Sack grippers need to stay shut without air, so each jaw is locked by a toggle. This part is one of the two side pieces that join the toggle's crank to the jaw's lever. It holds two hardened 12 mm m6 pins, 98 mm apart and 32 mm long, which must not turn or creep in it. Crank and lever are 15 mm thick, turn on the pins between the two side pieces, and need a 16 mm gap. Nothing may stick out past the pins' ends. In a hard swing the jaw pushes back with 250 N m on a 64 mm lever, 3.9 kN shared by the pair. Dusty air, no lubrication. We use 320 a year.

Pins of 32 mm and a gap of 16 mm leave 8 mm for each side piece, so that is the plate's thickness. The outline is the simplest that joins two holes: round ends of 13 mm radius, 124 x 26 mm overall, laser-cut from S235.

Each link takes 1.95 kN of push. Beside a pin 14 x 8 = 112 mm² is left, which gives 17 MPa. The pin presses on its hole with 1,950 / (12 x 8) = 20 MPa. Mild steel is ample.

The holes matter more than the outline. They are reamed to 11.97 mm, so an m6 pin is held by about 0.04 mm of interference and all turning happens in the crank and lever.

CAD program (CadQuery, mm):

```python
"""Toggle link."""

import cadquery as cq

DOWEL_FIT = 0.03  # holes are reamed this much under an m6 pin
LEVER_PIN = 12
LEVER_BOSS = 13
TOGGLE_BAR_W = 32
TOGGLE_SLOT = 16
TOGGLE_LINK = 98
TOGGLE_LINK_T = (TOGGLE_BAR_W - TOGGLE_SLOT) / 2


result = (
    cq.Workplane("XY")
    .center(TOGGLE_LINK / 2, 0)
    .slot2D(TOGGLE_LINK + 2 * LEVER_BOSS, 2 * LEVER_BOSS)
    .extrude(TOGGLE_LINK_T / 2, both=True)
    .pushPoints([(-TOGGLE_LINK / 2, 0), (TOGGLE_LINK / 2, 0)])
    .circle((LEVER_PIN - DOWEL_FIT) / 2)
    .cutThruAll()
)
```
